The head of a pipette comes off by hand for 20 minutes in 121 °C steam, and the nut that holds it goes along; 3,000 are needed a year. Distances count down from the end of the handle, which is 34 mm across and against which the nut closes: a 28 x 1.5 male thread runs from 2.5 to 10.5 mm, and the head's flange, 25.6 mm across, has its underside at 13.7 mm, with a 21 mm boss reaching 14 mm. Between flange and nut a wave washer, 25.6 x 21.4 mm and 0.3 thick, must work at 1.4 mm height, where it gives 40 N, so that the head turns with friction; a 19 mm hub slides through the nut from a lid at 17.5 mm, and a jammed ejector can pull the head down with 166 N.

Steam rules out PC, which would suffer from repeated cycles, so I take PPSU. The thread is moulded on a core that unscrews. A nut that is round all over would turn along with that core, so the mould holds this one by twelve flutes in its outside, 0.5 mm deep. They run from the lower end, where they are 3 mm wide, to 2 mm short of the handle, where 1° of draft a side leaves 2.5 mm. Their floors follow the curve of the outside, and leave 1.7 mm of wall round the thread.

The nut tightens against the handle's end and not against the washer. Its floor then always lies 15.1 mm down, the washer always has 1.4 mm, and the turning friction does not depend on how hard someone tightens.

Inside the washer a low ring rises from the floor and stops 0.35 mm under the flange's boss. It leaves the head free to turn, and catches it when it is pulled down. Without it the head could drop 1.1 mm before the washer was flat. With 166 N on the ring, the 1.9 mm floor bends with 166 x 2.9 / 49 = 10 MPa.

The bore is 19.4 mm, 0.2 mm a side round the hub. Outside, the nut widens from 30.6 mm to 34.4 and so runs on into the handle.

The model, in build123d:

```python
"""Coupling nut. z points up, and the handle's end lies at z = 114.5. The ring inside the wave washer stands 0.35 under the boss of the head's flange: it leaves the head free to turn, and catches it when it is pulled down."""

from build123d import *

PLAY = 0.2
NECK_FLANGE_D = 25.6
LID_HUB_D = 19
SHELL_Z = 114.5
NUT_Z = 97.5
NUT_D = 34.4
NUT_END_D = 30.6
NUT_LIP = 1.9
THREAD_D = 28
WASHER_BORE = 21.4
NUT_STOP = 0.75
SOCKET_Z = 103
FLUTES = 12
FLUTE_W = 3
FLUTE_T = 0.5
FLUTE_TOP = 112.5
DRAFT = 1

top, lip, seat = NUT_D / 2, NUT_Z + NUT_LIP, NECK_FLANGE_D / 2 + PLAY
ring, bore = WASHER_BORE / 2 - PLAY, LID_HUB_D / 2 + PLAY
with BuildPart() as flutes:  # the mould holds the nut by these while the threaded core unscrews
    with BuildSketch(Plane.XY.offset(NUT_Z)):
        with PolarLocations(top, FLUTES):
            Rectangle(8, FLUTE_W)
    extrude(amount=FLUTE_TOP - NUT_Z, taper=DRAFT)
    with BuildSketch(Plane.XZ):  # their floors follow the nut's outside
        with BuildLine():
            ThreePointArc((NUT_END_D / 2 - FLUTE_T, NUT_Z), (top - 0.65 - FLUTE_T, (NUT_Z + SHELL_Z) / 2), (top - FLUTE_T, SHELL_Z))
            Polyline((top - FLUTE_T, SHELL_Z), (0, SHELL_Z), (0, NUT_Z), (NUT_END_D / 2 - FLUTE_T, NUT_Z))
        make_face()
    revolve(axis=Axis.Z, mode=Mode.SUBTRACT)
with BuildPart() as nut:
    with BuildSketch(Plane.XZ) as section:
        with BuildLine():
            ThreePointArc((NUT_END_D / 2, NUT_Z), (top - 0.65, (NUT_Z + SHELL_Z) / 2), (top, SHELL_Z))
            Polyline((top, SHELL_Z), (THREAD_D / 2, SHELL_Z), (THREAD_D / 2, SOCKET_Z), (seat + 0.1, SOCKET_Z - 1), (seat, lip),
                     (ring, lip), (ring, lip + NUT_STOP), (bore, lip + NUT_STOP), (bore, NUT_Z), (NUT_END_D / 2, NUT_Z))
        make_face()
        fillet(section.vertices().group_by(Axis.Y)[0].sort_by(Axis.X)[-1], 1.5)
    revolve(axis=Axis.Z)
    add(flutes.part, mode=Mode.SUBTRACT)

result = nut.part
```
